We need the piece that ties the lower ends of a small flyer's two posts to its mast, and that holds the battery connector.

Datum: mast axis, at the level where the posts are tied; y aft, z up, in mm.

- Mast: 1.5 diameter, vertical, passing right through.
- Posts: 1.0 diameter, vertical, at x ±11, also passing through. Each brings up to 0.2 N fore and aft.
- Cell: 10 wide, from y 0.75 to 7.25. Its flat top is at z −3.6 and must butt against this piece.
- Connector: 6 wide, 3 high and 6 long, from y 3.4 to 9.4, centred at z −0.9, mouth aft. Two solder tails, 2 apart, stand 1.2 out of its front, and their wires rise from there. A plug is pulled out of it by hand.

Indoor use. Ten a year, and every tenth of a gram counts.

The piece joins three rods, a stop and a cradle in one, and ten a year won't repay a mould. So it is powder printed in PA12, and the three rod bores are drilled in one jig to keep the posts parallel to the mast.

The bar is 2.6 x 1.2 mm. A post's 0.2 N at 11 mm bends it with 2.2 N·mm, under 2 MPa. The posts sit in 2.8 mm eyes with 1.05 mm bores.

Round the mast the bore is 7.6 mm long, from the block below to the tip of a short cone above, so the glue joint resists tilting. The block's underside lies at z −3.6 and stops the cell.

Behind it, the cradle has a 1.2 mm floor and 0.8 mm sides, 6.3 mm apart for connector and glue. Sintered faces that are not machined need 0.3 mm; sides 6.1 mm apart would leave the 6 mm connector only 0.1 mm, and it might not go in. The cradle is open above and aft. Two shoulders at y 3.4 locate the connector's front, and the 4.7 mm gap between them leaves room for the solder tails.

The part in FreeCAD (millimetres):

```python
"""Crossbar. Ties the feet of both posts to the mast; the cell butts against its block, and the cell's socket lies in the cradle behind."""

import FreeCAD as App
import Part
from FreeCAD import Vector

PLAY = 0.05  # running fits and glue gaps, on the diameter
AS_PRINTED = 0.3  # the least gap that a sintered face leaves unmachined; across the connector's cradle, both sides together
WALL = 0.8
MAST_D = 1.5
ROD_D = 1.0
SLEEVE_D = MAST_D + 2 * WALL
POST_X = 11
EYE_D = 2.8
CROSSBAR_Z, CROSSBAR_T, CROSSBAR_W, CROSSBAR_CONE = 103, 1.2, 2.6, 4
CELL_W = 10
CELL_T = 6.5
CELL_TOP = 99.4
CELL_SOCKET = (6, 3, 6)
CELL_SOCKET_Y = 3.4
CRADLE_T = 1.2


def block(width, length, height, y, z):
    """A box centred on x, from y and z upwards."""
    return Part.makeBox(width, length, height, Vector(-width / 2, y, z))


def round_corners(box, radius):
    """Rounds the upright edges of a box."""
    return box.makeFillet(radius, [e for e in box.Edges if e.BoundBox.ZLength > box.BoundBox.ZLength / 2])


foot, block_h = CELL_TOP - CROSSBAR_Z, CROSSBAR_Z - CELL_TOP - 0.3
front, cradle_w = SLEEVE_D / 2 + AS_PRINTED, CELL_SOCKET[0] + AS_PRINTED

bar = block(2 * POST_X, CROSSBAR_W, CROSSBAR_T, -CROSSBAR_W / 2, -CROSSBAR_T / 2)
eyes = [Part.makeCylinder(EYE_D / 2, CROSSBAR_T, Vector(x, 0, -CROSSBAR_T / 2)) for x in (-POST_X, POST_X)]
rod_holes = [Part.makeCylinder((ROD_D + PLAY) / 2, 2 * CROSSBAR_T, Vector(x, 0, -CROSSBAR_T)) for x in (-POST_X, POST_X)]
bar = bar.multiFuse(eyes).cut(Part.makeCompound(rod_holes))

butt = round_corners(block(CELL_W, 2 * front, block_h, -front, foot), 0.6)
cradle = round_corners(block(cradle_w + 2 * WALL, CELL_SOCKET_Y + CELL_SOCKET[2], block_h, 0, foot), 0.6)
bar = bar.multiFuse([butt, cradle]).removeSplitter()

recess = block(cradle_w - 2 * WALL, CELL_T, block_h, front, foot + CRADLE_T)
socket = block(cradle_w, CELL_T, block_h, CELL_SOCKET_Y, foot + CRADLE_T)
bar = bar.cut(recess.fuse(socket))

cone = Part.makeCone(SLEEVE_D / 2 + 0.25, SLEEVE_D / 2 - 0.2, CROSSBAR_CONE + CROSSBAR_T / 2, Vector(0, 0, -CROSSBAR_T / 2))
mast_hole = Part.makeCylinder((MAST_D + PLAY) / 2, CROSSBAR_CONE - foot + 2, Vector(0, 0, foot - 1))
bar = bar.fuse(cone).cut(mast_hole).removeSplitter()

result = bar
Part.show(result)
```
